An uncrewed survey boat has a round well, 180 mm across, open to the water below. This part covers it on deck and hangs the instruments in it.

From the well's centre, y forward:
- Deck: flat, with M5 threads at (±93, ±80).
- Four sounder rods, 8 mm thick, M5 in their ends, at (±30, ±29).
- A current profiler's cradle, fitted instead at times: M5 at (±61, ±38).
- A survey receiver's boss, 38 mm across, held by an M8 screw from below at (0, 52).
- The sounder's 5 mm cable comes up at (0, 85) and goes forward. Its plug is 26 mm wide and stays on.

Payload on top is up to 80 N. Salt spray and sun. 120 a year.

A flat cover with holes is a laser job. I choose 5052-H32, which resists salt water, 2.5 mm thick, with a white powder coat.

The plate measures 226 × 220 with 10 mm corners. That reaches past the deck screws and rests on the deck all round the well, except at the cable's notch. The payload stands on the boss, so I put the 80 N on a 38 mm circle in the middle of a plain disc, held at the well's edge. It would see about 6 × 80 / (4π × 2.5²) × (1 + 1.33 × ln(90 / 19)) = 19 MPa and sag 0.30 mm. Even three times that stress at a hole or the notch, 57 MPa, is far below the sheet's yield strength of about 160 MPa, so the margin is ample. The well is open to the water anyway, so there is no gasket.

The cable gets a notch 28 wide and 30 deep, open to the front edge: it slips in sideways with its plug on. Its corners are rounded by 3 mm.

All M5 places have 5.5 mm holes, and the boss a 9 mm one. On square laser-cut edges the coat would be thin, and salt spray would get under it. So the edges, the holes' and the notch's too, are rounded by 0.5 mm before coating. Only the four rod holes stay square. The rods' ends have a chamfer of 0.5 mm, so each seats on a ring from 5.5 to 7 mm across, 0.75 mm wide; a rounded hole would leave it 0.25 mm. These four are therefore drilled after the rounding and before the coat. Their edges remain the coat's weak point, but rod and screw head cover them, and both are set in sealant to keep the salt water out. While the profiler's cradle is fitted instead, the rods are off and these holes lie open: they are then filled with the same sealant, and rods and screws are set in fresh sealant when they return.

The part in FreeCAD (millimetres):

```python
"""Well plate. Hangs the sounder in the well, which is open to the water and needs no gasket."""

import FreeCAD as App
import Part
from FreeCAD import Vector

SIDES = (-1, 1)
CLEAR = {3: 3.4, 4: 4.5, 5: 5.5, 6: 6.6}  # clearance holes of metric screws


def both(points):
    """Starboard points with their port twins."""
    return [(side * x, *rest) for x, *rest in points for side in SIDES]


def grid(x, y):
    return both([(x, -y), (x, y)])


WELL_PLATE, WELL_NOTCH = (226, 220, 2.5), (28, 30)
WELL_SCREWS, ROD_PLACES, SPARE_HOLES = grid(93, 80), grid(30, 29), grid(61, 38)
MOUNT_Y = 52
EDGE_R = 0.5  # a coat is thin on square edges


def line(x1, y1, x2, y2):
    return Part.makeLine(Vector(x1, y1, 0), Vector(x2, y2, 0))


def arc(x, y, radius, start, end):
    return Part.makeCircle(radius, Vector(x, y, 0), Vector(0, 0, 1), start, end)


def drills(points, diameter):
    return [Part.makeCylinder(diameter / 2, WELL_PLATE[2] + 2, Vector(x, y, -1)) for x, y in points]


x, y = WELL_PLATE[0] / 2, WELL_PLATE[1] / 2
corner_r, mouth_r = 10, 3
notch_r = WELL_NOTCH[0] / 2  # the sounder's cable comes up here
notch_y = y - WELL_NOTCH[1] + notch_r

outline = Part.Wire([
    line(-x + corner_r, -y, x - corner_r, -y),
    arc(x - corner_r, -y + corner_r, corner_r, 270, 360),
    line(x, -y + corner_r, x, y - corner_r),
    arc(x - corner_r, y - corner_r, corner_r, 0, 90),
    line(x - corner_r, y, notch_r + mouth_r, y),
    arc(notch_r + mouth_r, y - mouth_r, mouth_r, 90, 180),
    line(notch_r, y - mouth_r, notch_r, notch_y),
    arc(0, notch_y, notch_r, 180, 360),
    line(-notch_r, notch_y, -notch_r, y - mouth_r),
    arc(-notch_r - mouth_r, y - mouth_r, mouth_r, 0, 90),
    line(-notch_r - mouth_r, y, -x + corner_r, y),
    arc(-x + corner_r, y - corner_r, corner_r, 90, 180),
    line(-x, y - corner_r, -x, -y + corner_r),
    arc(-x + corner_r, -y + corner_r, corner_r, 180, 270),
])
part = Part.Face(outline).extrude(Vector(0, 0, WELL_PLATE[2]))

# the spare holes take a current profiler's cradle
part = part.cut(drills(WELL_SCREWS + SPARE_HOLES, CLEAR[5]) + drills([(0, MOUNT_Y)], 9))

# all edges of the top and bottom faces
rims = [e for e in part.Edges if abs(e.CenterOfMass.z - WELL_PLATE[2] / 2) > 1]
part = part.makeFillet(EDGE_R, rims)

# drilled after the rounding: the rods' narrow ends need the full seat
part = part.cut(drills(ROD_PLACES, CLEAR[5]))

result = part
Part.show(result)
```
